- Job: one of four columns that hold a robot arm's turntable bearing above its base plate.
- Positions from the turning axis: x ±40, y ±27 mm.
- Bottom: stands on the base plate's top, z 3.42, over a 4.5 mm hole countersunk from below.
- Top: carries a 10 mm thick bearing mount whose underside is at z 80, with a 4.5 mm hole over each post.
- All four must be equally long, or the mount is bent and the bearing with it.
- Load: the shoulder's peak of 24.3 N m tips the mount in any direction, which gives about 280 N of push or pull a post.
- Room: a clamp ring of 41 mm radius lies under the mount, between the posts, so stay within 14 mm diameter.
- Make 800 a year, for dry indoor use.

Height is what matters here: 80 − 3.42 = 76.58 mm, the same on all four. A turned post gets both end faces square to its axis, so I turn it from 6061 bar. The diameter is 9.525 mm, a stock size, which leaves 2.5 mm to the clamp ring.

Each end has an M4 thread, 10 mm deep. The lower screw, M4x12, goes 8.6 mm into it, and the upper, M4x16, goes 6 mm.

The weakest section is the end face, inside its chamfer: π/4 × (8.725² − 4²) = 47 mm². At 280 N it sees 6 MPa, which is small for this alloy.

The ends have 0.4 mm chamfers. The post is hidden and dry, so it stays uncoated.

The model, in build123d:

```python
"""Post, on its own axis. Its foot is at z = 0 here, which is z 3.42 in the brief."""

from collections import namedtuple
from build123d import *

DOWN = (0, 0, -1)
UP = (0, 0, 1)
ON_FLOOR = (Align.CENTER, Align.CENTER, Align.MIN)
PLATE_T = 3.42
LEAD_IN = 0.4
PITCH = {2: 0.4, 2.5: 0.45, 3: 0.5, 4: 0.7, 6: 1}
POST_D = 9.525
MOUNT_Z = 80


def place(at, out=UP, x=None):
    return Location(Plane(origin=at, z_dir=out, x_dir=x))


def outline(points, radius=0):
    """A polygon as a sketch; radius rounds all corners, or each by its own value."""
    radii = radius if isinstance(radius, (list, tuple)) else [radius] * len(points)
    with BuildSketch() as sketch:
        with BuildLine():
            Polyline(*points, close=True)
        make_face()
        for point, r in zip(points, radii):
            if r:
                fillet(sketch.vertices().sort_by_distance((*point, 0))[0], r)
    return sketch.sketch


def turned(profile, mode=Mode.ADD):
    revolve(Plane.XZ * outline(profile), Axis.Z, mode=mode)


Holes = namedtuple("Holes", "points along d depth thread blind sink ream", defaults=(False, False, 0, False))


def drill_depth(holes):
    return holes.depth + (0 if not holes.blind else 3 * PITCH[holes.d] if holes.thread else 1 if holes.ream else 0)


def core_d(holes):
    return round(holes.d - PITCH[holes.d], 2) if holes.thread else round(holes.d - 0.2, 1) if holes.ream else round(holes.d, 2)


def drill(*groups):
    for holes in groups:
        r = holes.d / 2
        profile = [(0, 0), *([(holes.sink / 2, 0), (r, holes.sink / 2 - r)] if holes.sink else [(r, 0)]), (r, holes.depth)]
        if holes.blind:
            core, end = core_d(holes) / 2, drill_depth(holes)
            profile += [(core, holes.depth), (core, end)] * (core < r) + [(0, end + 0.6 * core)]
        else:
            profile += [(0, holes.depth)]
        with BuildPart(mode=Mode.PRIVATE) as tool:
            turned(profile)
        with Locations([place(p, holes.along) for p in holes.points]):
            add(tool.part, mode=Mode.SUBTRACT)


POST_LENGTH = MOUNT_Z - PLATE_T
POST_HOLES = [Holes([(0, 0, z)], way, 4, 10, thread=True, blind=True) for z, way in ((0, UP), (POST_LENGTH, DOWN))]

with BuildPart() as post:
    Cylinder(POST_D / 2, POST_LENGTH, align=ON_FLOOR)
    chamfer(post.edges().filter_by(GeomType.CIRCLE), LEAD_IN)
    drill(*POST_HOLES)

result = post.part
```
